Inside a store robot's hood, a small depth camera watches the floor beside the robot through a gap in the cover. It lights the scene with its own flash, and stray reflections spoil its picture. Design its support.

- Deck: two M4 threads 44 mm apart, in a line along the robot. Measure outward from this line and up from the deck's top.
- Camera: 16 g, looking outward and 35 degrees down. The centre of its back stands 56.6 mm outward and 50.8 mm up.
- Its two ears lie level, with M3 screws 56 mm apart; its plug leaves from the centre of the back and needs 11 mm.
- The cover's inner frame has a flat back 64.8 mm outward. Only the camera may pass it.
- The cover is lifted off without touching the camera.
- 150 a year.

A 16 g camera needs an exact angle more than strength. One bend in 2 mm 5052 sheet gives it: a foot 35 mm deep on the deck, and a leg 72 mm long rising outward at 55 degrees, so that its outer face looks 35 degrees down.

The blank is laser-cut 66 mm wide, just over the camera's ears. The foot has two 4.5 mm holes. On the leg, two pressed-in M3 nuts give the thin sheet proper threads, and an 11 mm hole between them lets the plug through. The leg ends 10 mm past the camera's centre, 62 mm outward, and so stays behind the cover's frame.

After deburring, the bracket is painted matt black, so that it throws little of the flash back into the lens. It stands on the deck alone, which leaves the cover free.

The model, in build123d:

```python
"""Side bracket. x runs along the robot, y outward from its middle, z up from the deck's top; the line of the deck's two threads is at y = 148."""

import math
from build123d import *

WALL = 3  # formed covers
GAP = 1  # seam between covers
BOND = 0.15  # glue line
BAND_Z = 262
SHELL_Z = 274
SEAM_Z = 665
BAND_ROW = (SHELL_Z, 260, -312, 7, 266, 30, 100)
SHELL_ROWS = (BAND_ROW, (SEAM_Z, 223, -288, 7, 249, 26, 78))
WIDEST_Y, FLANK_R, REAR_R = 30, 7000, 1600  # bow of the flanks and of the rear
BROW_TILT = 28
SIDE_EYE_Y = -20
HEIGHT = 2000
TOWER_OUT = 280
TOWER_HALF = 140
TOWER_DRAFT = 1.5
FACE_SEAM_Z = 1105
CAP_X, CAP_Z = 203, 1333
POD_TILT = 48
FACE_T, FACE_HOLLOW, FACE_FLAT, FACE_LAND = 1.5, 11, 27, 116
FACE_HALF = TOWER_HALF - WALL - GAP
LAMP_Y, LAMP_Z, LAMP_PITCH, LAMPS_A_BOARD = -72, 301, 64, 11
HEAD_LAMP_Y, HEAD_LAMP_Z, HEAD_LAMP_PITCH, HEAD_LAMP_ROWS = (-88, -50), 1712, 56, 5
CAMERA_Y = 72
CAMERA_Z = (118, *(238 + 167 * k for k in range(9)), 1655, 1723, 1791, 1859, 1942)
DEPTH_Z = (340, 648, 956, 1270, 1585, 1918)
DEPTH_COVER, BLANK_COVER, BLANK_Z = (50, 92), (50, 140), 145
CLAD_SCREWS = ((188, 750), (CAP_X, CAP_Z))
LOWER_CLAD_SCREWS = ((188, 314), (188, 674))
SHEET_T = 2
UPPER_DECK_T = 3
LOWER_DECK_T = SHEET_T
UPPER_Z = 630
UPPER_TOP = UPPER_Z + UPPER_DECK_T
BAND_SCREW_INSET = 9
BOSS_REACH = 22
SPINE_X = (154, 214)
SPINE_W = 120
RIVET_HEAD = 1
TRAY_BACK = SPINE_X[1] + RIVET_HEAD
TRAY_X = TRAY_BACK + SHEET_T
BRACE_HOLES = (25, 80)
BATTERY, BATTERY_AT = (200, 120, 375), (-60, -126)
VISION, VISION_AT = (80, 210, 240), (-158, 55)
NAV, NAV_AT = (160, 120, 55), (-30, 30)
SWITCH, SWITCH_AT = (90, 56, 30), (165, -200)
SAFETY, SAFETY_AT = (100, 45, 30), (120, 10)
FAN = 60
DECK_FAN = (-160, 90)
INTAKE = 80
INTAKE_FANS = ((-65, -248), (40, -248))
HOLDER_HOLES = (205, 72)
FAN_HOLES = {FAN: 50, INTAKE: 71.5}
SPEAKER_AT, SPEAKER_HOLES = (-130, -130), 42
BOARD_EDGE = 5
POWER_BOARD, POWER_AT, FUSE_POSTS = (180, 120), (-10, 0), [(-44, 28), (6, 28), (68, -4), (-16, -54)]
CONTROL_BOARD, CONTROL_AT = (140, 80), (-10, 120)
SIGNAL_BOARD, SIGNAL_HOLES = (230, 140), (124, 104)  # its LEDs reach past the front window all round
LAMP_BOARD = (50, 690)
HEAD_LAMP_BOARD = (80, 284)
CAMERA_EARS = 38
DEPTH_EARS = 56
RANGER_EARS = 38
HIGH = (Align.CENTER, Align.CENTER, Align.MAX)
SIDES = (1, -1)
UP = (0, 0, 1)
DOWN = (0, 0, -1)
LEFT = (1, 0, 0)
RIGHT = (-1, 0, 0)
REAR = (0, 1, 0)
CLINCH_NUTS = {3: (4.2, 6.3, 1.5), 4: (5.4, 7.9, 2), 5: (6.4, 8.7, 2)}  # hole, body, height
CLINCH_POST_D = 4.2


def sin(degrees):
    return math.sin(math.radians(degrees))


def cos(degrees):
    return math.cos(math.radians(degrees))


def tan(degrees):
    return math.tan(math.radians(degrees))


def row_at(rows, z):
    """The plan row at height z, on the straight line through the first and last of rows."""
    share = (z - rows[0][0]) / (rows[-1][0] - rows[0][0])
    return tuple(a + (b - a) * share for a, b in zip(rows[0], rows[-1]))


def flank_x(half, y):
    return half - (y - WIDEST_Y) ** 2 / (2 * FLANK_R)


def plan(row, inset=0.0):
    """The body's outline: four bowed sides with round corners."""
    _, half, front, bow, rear, front_r, rear_r = row
    rear_corner = rear - half**2 / (2 * REAR_R)
    a, b = (flank_x(half, front + bow), front + bow), (flank_x(half, rear_corner), rear_corner)
    with BuildSketch() as outline:
        with BuildLine():
            ThreePointArc((-a[0], a[1]), (0, front), a)
            ThreePointArc(a, (half, WIDEST_Y), b)
            ThreePointArc(b, (0, rear), (-b[0], b[1]))
            ThreePointArc((-b[0], b[1]), (-half, WIDEST_Y), (-a[0], a[1]))
        make_face()
        if inset:
            offset(amount=-inset, kind=Kind.INTERSECTION)
        fillet(outline.vertices().sort_by(Axis.Y)[-2:], rear_r - inset)
        if front_r > inset:
            fillet(outline.vertices().sort_by(Axis.Y)[:2], front_r - inset)
    return outline.sketch.face()


def on_band(inset, *points):
    """The points of the light band's outline, at an inset, that lie nearest to the given ones."""
    outline = plan(BAND_ROW, inset).outer_wire()
    return [tuple(round(v, 1) for v in outline.closest_points((x, y, 0))[0])[:2] for x, y in points]


def polygon(points, radius=0.0):
    with BuildSketch() as outline:
        with BuildLine():
            Polyline(*points, close=True)
        make_face()
        if radius:
            fillet(outline.vertices(), radius)
    return outline.sketch.face()


def along_x(outline, x0, x1):
    """A prism of an outline drawn in (y, z)."""
    return Solid.extrude(Plane.YZ.offset(x0) * outline, (x1 - x0, 0, 0))


def along_y(outline, y0, y1):
    """A prism of an outline drawn in (x, z)."""
    return Solid.extrude(Plane.XZ.offset(-y0) * outline, (0, y1 - y0, 0))


def along_z(outline, z0, z1):
    return Solid.extrude(Plane.XY.offset(z0) * outline, (0, 0, z1 - z0))


def facing(way, *points):
    """Places at the points, their z along way."""
    return [Plane(point, z_dir=way).location for point in points]


def level(z, points, way=UP):
    return facing(way, *[(x, y, z) for x, y in points])


def grid(dx, dy, at=(0, 0)):
    """The corners of a rectangle about a point; its ends, if one side is 0."""
    return list(dict.fromkeys((at[0] + i * dx / 2, at[1] + j * dy / 2) for i in SIDES for j in SIDES))


def fan_holes(size, at=(0, 0)):
    return grid(FAN_HOLES[size], FAN_HOLES[size], at)


def on(places, others):
    """Each of others, in the frame of each of places."""
    return [place * other for place in places for other in others]


def drill(places, d, depth):
    """Holes in the piece being built. One at a thread's major diameter is tapped through."""
    with Locations(*places):
        Cylinder(d / 2, depth, align=HIGH, mode=Mode.SUBTRACT)


def clinch_holes(piece):
    """The holes of a sheet's self-clinching nuts and standoffs."""
    t, fasteners = CLINCHED[piece]
    for kind, places in fasteners.items():
        drill(places, CLINCH_POST_D if kind == "post" else CLINCH_NUTS[kind][0], t)


def folded(path, t, radius=None):
    """Section of a folded sheet. The path is one face of it; the metal lies to the path's left."""
    radius = radius or t
    points = [Vector(*p) for p in path]
    ways = [(b - a).normalized() for a, b in zip(points, points[1:])]
    lefts = [Vector(-w.Y, w.X) for w in ways]
    other = [p + (a + b) * (t / (1 + a.dot(b))) for p, a, b in zip(points, lefts[:1] + lefts, lefts + lefts[-1:])]
    with BuildSketch() as section:
        add(polygon(points + other[::-1]))
        for k in range(1, len(points) - 1):
            to_left = ways[k - 1].cross(ways[k]).Z > 0
            for corner, outside in ((points[k], to_left), (other[k], not to_left)):
                fillet(section.vertices().sort_by_distance(corner)[0], radius + t * outside)
    return section.sketch.face()


def walk(start, *legs):
    """Corners of a path from its legs: (length, heading in degrees)."""
    points = [start]
    for length, heading in legs:
        points.append((points[-1][0] + length * cos(heading), points[-1][1] + length * sin(heading)))
    return points


BAND_SCREWS = on_band(BAND_SCREW_INSET, (260, -170), (120, -312), (-120, -312), (-260, -190), (-260, 5), (-260, 55), (-110, 266), (110, 266), (260, 175))


def tower_half(x):
    return TOWER_HALF - (TOWER_OUT - x) * tan(TOWER_DRAFT)


def flank_plane(side, x, z, inset=0.0):
    """On the tower's front (side -1) or rear face, looking out."""
    normal = Vector(-sin(TOWER_DRAFT), side * cos(TOWER_DRAFT), 0)
    return Plane((x, side * tower_half(x), z), Vector(0, 0, 1).cross(normal), normal).offset(-inset)


def face_path():
    """The optical face's inner side in (x, y): two lands, two slopes and a sunk middle."""
    land = TOWER_OUT - FACE_T - 1.5
    half = [(land, FACE_HALF), (land, FACE_LAND), (land - FACE_HOLLOW, FACE_FLAT)]
    return half + [(x, -y) for x, y in half[::-1]]


def face_plane(y, z):
    """On the outside of the optical face, looking out."""
    (xa, ya), (xb, yb) = next((a, b) for a, b in zip(face_path(), face_path()[1:]) if b[1] <= y <= a[1])
    across = Vector(xa - xb, ya - yb, 0).normalized()
    return Plane((xb + (xa - xb) * (y - yb) / (ya - yb), y, z), across, across.cross(Vector(0, 0, 1))).offset(FACE_T)


LAMPS = [(LAMP_Y, LAMP_Z + k * LAMP_PITCH) for k in range(2 * LAMPS_A_BOARD)]
HEAD_LAMPS = [(y, HEAD_LAMP_Z + k * HEAD_LAMP_PITCH) for y in HEAD_LAMP_Y for k in range(HEAD_LAMP_ROWS)]
COVER_SCREW_Z = [z + side * (size[1] / 2 - 6) for z, size in [*((z, DEPTH_COVER) for z in DEPTH_Z), (BLANK_Z, BLANK_COVER)] for side in SIDES]
LOOK_DOWN = 35
FRONT_BRACKET = walk((191, 0), (35, 0), (94.5, 90 - BROW_TILT), (189, 107))
SIDE_BRACKET = walk((134, 0), (35, 0), (72, 90 - LOOK_DOWN))
SLOT_BRACKET = walk((131, 0), (35, 0), (188, 90), (75, 90 - LOOK_DOWN))
REAR_KNEE = 36 * sin(60)
REAR_BRACKET = walk((205, 0), (25, 0), (36, 60), (158 - REAR_KNEE, 90), (54, 135), (UPPER_Z - BAND_Z - 158 - 54 * sin(135), 90), (34, 180))
HEAD_BRACKET = walk((SPINE_W / 2 + RIVET_HEAD + SHEET_T, 1715), (180, 90), (52, 30), (30, 90), (33, 90 - LOOK_DOWN))
POD_BRACKET = walk((SHEET_T, 1748), (34, 90), (63, 90 - POD_TILT))


def on_leg(path, leg, along):
    """A place on the looking side of a bracket's leg, y along the leg."""
    (y0, z0), (y1, z1) = path[leg : leg + 2]
    way = Vector(0, y1 - y0, z1 - z0).normalized()
    return Plane(Vector(0, y0, z0) + way * along, RIGHT, Vector(RIGHT).cross(way)).location


def board_holes(size):
    """In the corners, or between the signal board's LEDs; the power board has more, where fuses and plugs are pushed in."""
    if size == SIGNAL_BOARD:
        return grid(*SIGNAL_HOLES)
    return grid(size[0] - 2 * BOARD_EDGE, size[1] - 2 * BOARD_EDGE) + (FUSE_POSTS if size == POWER_BOARD else [])


def foot_holes(path, apart, along=14):
    return on([on_leg(path, 0, along)], level(0, grid(apart, 0)))


FRONT_FEET, SIDE_FEET, SLOT_FEET, REAR_FEET = foot_holes(FRONT_BRACKET, 120), foot_holes(SIDE_BRACKET, 44), foot_holes(SLOT_BRACKET, 44), foot_holes(REAR_BRACKET, 120, 11)
REAR_TOP_SCREWS = on([on_leg(REAR_BRACKET, 5, 20)], level(0, grid(50, 0)))
BROW_SEAT, SIDE_SEAT, SLOT_SEAT = on_leg(FRONT_BRACKET, 1, 82), on_leg(SIDE_BRACKET, 1, 62), on_leg(SLOT_BRACKET, 2, 64.5)
HEAD_SEAT, RANGER_SEAT, POD_SEAT = on_leg(HEAD_BRACKET, 3, 23), on_leg(HEAD_BRACKET, 2, 14), on_leg(POD_BRACKET, 1, 53)
FRONT_SIGNAL_SEAT, REAR_SIGNAL_SEAT = on_leg(FRONT_BRACKET, 2, 125), on_leg(REAR_BRACKET, 4, 70)
PLUG_WAY = Face(Wire.make_circle(11 / 2))  # behind an obstacle camera
FRONT_BRACKET_AT = Pos(0, 0, UPPER_TOP) * Rot(0, 0, 180)
SIDE_BRACKET_AT = Pos(0, SIDE_EYE_Y, UPPER_TOP) * Rot(0, 0, 90)
SLOT_BRACKET_AT = Pos(0, 0, UPPER_TOP)
REAR_BRACKET_AT = Pos(0, 0, BAND_Z)
FLIP = Rot(180, 0, 0)
STRAP_BOLTS = grid(BATTERY[0] + 34, 0, BATTERY_AT)
SAFETY_SEAT = Pos(*SAFETY_AT, BAND_Z) * Rot(0, 0, 90)
INTAKE_SEATS = [Pos(*at, BAND_Z) for at in INTAKE_FANS]
HOLDER_AT = Pos((Vector(INTAKE_FANS[0]) + Vector(INTAKE_FANS[1])) / 2) * Pos(0, 0, BAND_Z - LOWER_DECK_T)
HOLDER_SCREWS = on([HOLDER_AT], level(0, grid(*HOLDER_HOLES), DOWN))
POWER_SEAT, CONTROL_SEAT = Pos(*POWER_AT, BAND_Z), Pos(*CONTROL_AT, BAND_Z)
VISION_SEAT, NAV_SEAT, SWITCH_SEAT = Pos(*VISION_AT, BAND_Z), Pos(*NAV_AT, UPPER_TOP) * Rot(0, 0, 90), Pos(*SWITCH_AT, BAND_Z) * Rot(0, 0, 90)


def flange_holes(size):
    """Of a box with a mounting flange at each end of its length."""
    return grid(size[0] + 14, size[1] - 30)


def side_boss_at(rows, side, y, z):
    turn = math.degrees((y - WIDEST_Y) / FLANK_R)
    return Pos(side * flank_x(row_at(rows, z)[1], y), y, z) * Rot(0, 0, turn if side > 0 else 180 - turn) * Pos(-WALL - BOND - BOSS_REACH, 0)


def rear_boss_at(rows, x, z):
    return Pos(x, row_at(rows, z)[4] - x**2 / (2 * REAR_R), z) * Rot(0, 0, 90 - math.degrees(x / REAR_R)) * Pos(-WALL - BOND - BOSS_REACH, 0)


SHELL_SIDE_BOSSES = [side_boss_at(SHELL_ROWS, side, -235, UPPER_TOP) for side in SIDES]
SHELL_REAR_BOSSES = [rear_boss_at(SHELL_ROWS, side * 65, UPPER_TOP) for side in SIDES]
BRACE_X = SPINE_X[0] - RIVET_HEAD
BRACE_BOLTS = grid(0, BRACE_HOLES[1], (BRACE_X - BRACE_HOLES[0], 0))


def on_tray(y, z):
    """A place on the optics tray, looking at the shelf, y upward."""
    return Plane((TRAY_X, y, z), REAR, LEFT).location


def lamp_holes(size):
    return [(side * (size[0] / 2 - 4.5), y) for side in SIDES for y in ((-288, 32, 288) if size == LAMP_BOARD else (-84, 84))]


LAMP_SEATS = [on_tray(*LAMPS[k * LAMPS_A_BOARD + LAMPS_A_BOARD // 2]) for k in range(2)]
HEAD_LAMP_SEAT = on_tray(sum(HEAD_LAMP_Y) / 2, HEAD_LAMPS[HEAD_LAMP_ROWS // 2][1])
DEPTH_SEATS = [on_tray(0, z) * Rot(0, 0, -90) for z in DEPTH_Z]
LAMP_SCREWS = [*on(LAMP_SEATS, level(0, lamp_holes(LAMP_BOARD))), *on([HEAD_LAMP_SEAT], level(0, lamp_holes(HEAD_LAMP_BOARD)))]
DEPTH_SCREWS = on(DEPTH_SEATS, level(0, grid(DEPTH_EARS, 0)))
LEVEL_CAMERAS = [on_tray(CAMERA_Y, z) * Rot(0, 0, -90) for z in CAMERA_Z[2:-2]]


def pattern(seats, points):
    return on(seats, level(0, points))


def ears(seats, apart=DEPTH_EARS):
    return pattern(seats, grid(apart, 0))


def feet_on_deck(at, feet):
    return on(on([at], feet), [FLIP])


def cover_screws(low, high):
    return [face_plane(0, z).location for z in COVER_SCREW_Z if low < z < high]


CLINCHED = {
    "Foot face": (FACE_T, {3: cover_screws(0, BAND_Z)}),
    "Lower face": (FACE_T, {3: cover_screws(BAND_Z, FACE_SEAM_Z)}),
    "Upper face": (FACE_T, {3: cover_screws(FACE_SEAM_Z, HEIGHT)}),
    "Front bracket": (SHEET_T, {3: ears([BROW_SEAT]), "post": pattern([FRONT_SIGNAL_SEAT], board_holes(SIGNAL_BOARD))}),
    "Side bracket": (SHEET_T, {3: ears([SIDE_SEAT])}),
    "Slot bracket": (SHEET_T, {3: ears([SLOT_SEAT])}),
    "Rear bracket": (SHEET_T, {4: REAR_TOP_SCREWS, "post": pattern([REAR_SIGNAL_SEAT], board_holes(SIGNAL_BOARD))}),
    "Head bracket": (SHEET_T, {3: ears([HEAD_SEAT]) + ears([RANGER_SEAT], RANGER_EARS)}),
    "Pod bracket": (SHEET_T, {3: ears([POD_SEAT])}),
    "Lower deck": (LOWER_DECK_T, {
        3: level(BAND_Z, BAND_SCREWS) + HOLDER_SCREWS,
        4: [
            *level(BAND_Z, STRAP_BOLTS), *feet_on_deck(REAR_BRACKET_AT, REAR_FEET), *pattern(INTAKE_SEATS, fan_holes(INTAKE)),
            *pattern([VISION_SEAT], flange_holes(VISION)), *pattern([SWITCH_SEAT], flange_holes(SWITCH)), *pattern([SAFETY_SEAT], flange_holes(SAFETY)),
        ],
        "post": pattern([POWER_SEAT], board_holes(POWER_BOARD)) + pattern([CONTROL_SEAT], board_holes(CONTROL_BOARD)),
    }),
    "Upper deck": (UPPER_DECK_T, {
        3: level(UPPER_TOP, grid(SPEAKER_HOLES, SPEAKER_HOLES, SPEAKER_AT)),
        4: [
            *feet_on_deck(FRONT_BRACKET_AT, FRONT_FEET), *feet_on_deck(SIDE_BRACKET_AT, SIDE_FEET), *feet_on_deck(SLOT_BRACKET_AT, SLOT_FEET),
            *pattern([NAV_SEAT], flange_holes(NAV)), *level(UPPER_TOP, fan_holes(FAN, DECK_FAN)),
        ],
        5: level(UPPER_TOP, BRACE_BOLTS) + SHELL_SIDE_BOSSES + SHELL_REAR_BOSSES,
    }),
    "Optics tray": (SHEET_T, {
        3: LAMP_SCREWS + DEPTH_SCREWS + ears(LEVEL_CAMERAS, CAMERA_EARS),
        4: [flank_plane(side, x, z, WALL * cos(TOWER_DRAFT)).location for side in SIDES for x, z in CLAD_SCREWS + LOWER_CLAD_SCREWS],
    }),
}
piece = "Side bracket"
path = SIDE_BRACKET
width = 66
feet = SIDE_FEET
windows = [(SIDE_SEAT, PLUG_WAY)]
hole = 4.5
outline = None

with BuildPart() as sheet:
    add(along_x(folded(path, SHEET_T), -width / 2, width / 2))
    if outline:
        add(along_y(outline, 0, 400), mode=Mode.INTERSECT)
    drill(feet, hole, SHEET_T)
    if piece in CLINCHED:
        clinch_holes(piece)
    for seat, window in windows:
        add(seat * along_z(window, -SHEET_T, 0), mode=Mode.SUBTRACT)

result = sheet.part
```
